A quadcopter's body needs a roof that ties down four arms and still lets electronics of 120 x 70 mm be lifted out from above. Measured from its centre, each arm on the 45° diagonals has clamps at 101.5 and 147.5 mm, 53 mm wide and 6 mm along the arm, each pulled down by two M3 screws 23 mm either side of the diagonal, and four 6 mm round posts at X ±52, Y ±52 end flush with the roof's upper face and carry a cover 133 mm across. Each arm lifts with up to 49 N at 450 mm from the centre, mass counts, and 200 are made a year.

Most of the middle can go, because the load enters at the clamps. The hatch is a cross, 139 mm long and 78 mm wide both ways, so the electronics pass in either direction. The four corners left standing form lugs round the posts. Their 6.2 mm holes locate the plate, with about 10 mm of material to the hatch's edge.

I use 2 mm twill carbon sheet, routed. No leg hangs from this plate, and 42 mm of width remains between the hatch and the hollow of each side. The outline reaches 152 mm along each diagonal, past the outer clamp's face at 150.5 mm. Sixteen 3.4 mm holes take the clamp screws.

Slots along the edges hold cable ties, and four spare M3 holes take an aerial or mast.

The part in CadQuery (millimetres):

```python
"""Top plate."""

import math

import cadquery as cq

ARM_ANGLES = (45, 135, 225, 315)
ROOT_CLAMPS = (101.5, 147.5)         # from the centre, along an arm
M3_CLEAR = 3.4
POST_HOLE = 6.2
CLAMP_SCREW_PITCH = 46
PLATE_T = 2
HUB_SIDE = [(26.5, 117.5), (32, 111.5), (38, 111.5), (86.5, 128.5)]
EDGE_R = 2                           # corners of outlines
SLOT_W, TIE_SLOT_L = 3.5, 16
TIE_SLOT_AT = (54, 108)
TAB_SLOT_AT, TAB_SLOT_L = (17, 112.5), 9
HATCH, HATCH_ARM, HATCH_CORNER_R, HATCH_LUG_R = 139, 78, 4, 10
HATCH_SCREW_PITCH = 104
ACCESSORY_HOLES = [(-91, 9.5), (-91, -9.5), (-97, 0), (97, 0)]   # for the buyer's fittings


def turned(points, angles):
    """The points repeated about the centre."""
    return [
        (x * math.cos(a) - y * math.sin(a), x * math.sin(a) + y * math.cos(a))
        for a in map(math.radians, angles)
        for x, y in points
    ]


def mirrored(x, y):
    """A point in all four quarters."""
    return [(x, y), (-x, y), (-x, -y), (x, -y)]


def four_sided(side):
    """The corners of an outline whose four sides are alike and symmetric."""
    return turned(side[::-1] + [(-x, y) for x, y in side], (0, 90, 180, 270))


ROOT_SCREWS = turned([(r, s * CLAMP_SCREW_PITCH / 2) for r in ROOT_CLAMPS for s in (-1, 1)], ARM_ANGLES)
HATCH_SCREWS = mirrored(HATCH_SCREW_PITCH / 2, HATCH_SCREW_PITCH / 2)


def hub():
    """The plate's body: a square with a cut corner at each arm, hollow sides and tie slots."""
    tie_slots = mirrored(*TIE_SLOT_AT)[:2]
    return (
        cq.Workplane("XY")
        .polyline(four_sided(HUB_SIDE))
        .close()
        .extrude(PLATE_T)
        .edges("|Z")
        .fillet(EDGE_R)
        .pushPoints(turned(tie_slots, (0, 180)))
        .slot2D(TIE_SLOT_L, SLOT_W)
        .cutThruAll()
        .pushPoints(turned(tie_slots, (90, 270)))
        .slot2D(TIE_SLOT_L, SLOT_W, 90)
        .cutThruAll()
    )


# its four lugs lie round the posts, under the cover
hatch = (
    cq.Workplane("XY")
    .rect(HATCH, HATCH_ARM)
    .extrude(PLATE_T)
    .union(cq.Workplane("XY").rect(HATCH_ARM, HATCH).extrude(PLATE_T))
    .edges("|Z and (not (>X or <X or >Y or <Y))")
    .fillet(HATCH_LUG_R)
    .edges("|Z and (>X or <X or >Y or <Y)")
    .fillet(HATCH_CORNER_R)
)

plate = (
    hub()
    .cut(hatch)
    .pushPoints(mirrored(*TAB_SLOT_AT))
    .slot2D(TAB_SLOT_L, SLOT_W)
    .cutThruAll()
    .pushPoints(ROOT_SCREWS + ACCESSORY_HOLES)
    .circle(M3_CLEAR / 2)
    .cutThruAll()
    .pushPoints(HATCH_SCREWS)
    .circle(POST_HOLE / 2)
    .cutThruAll()
)

result = plate
```
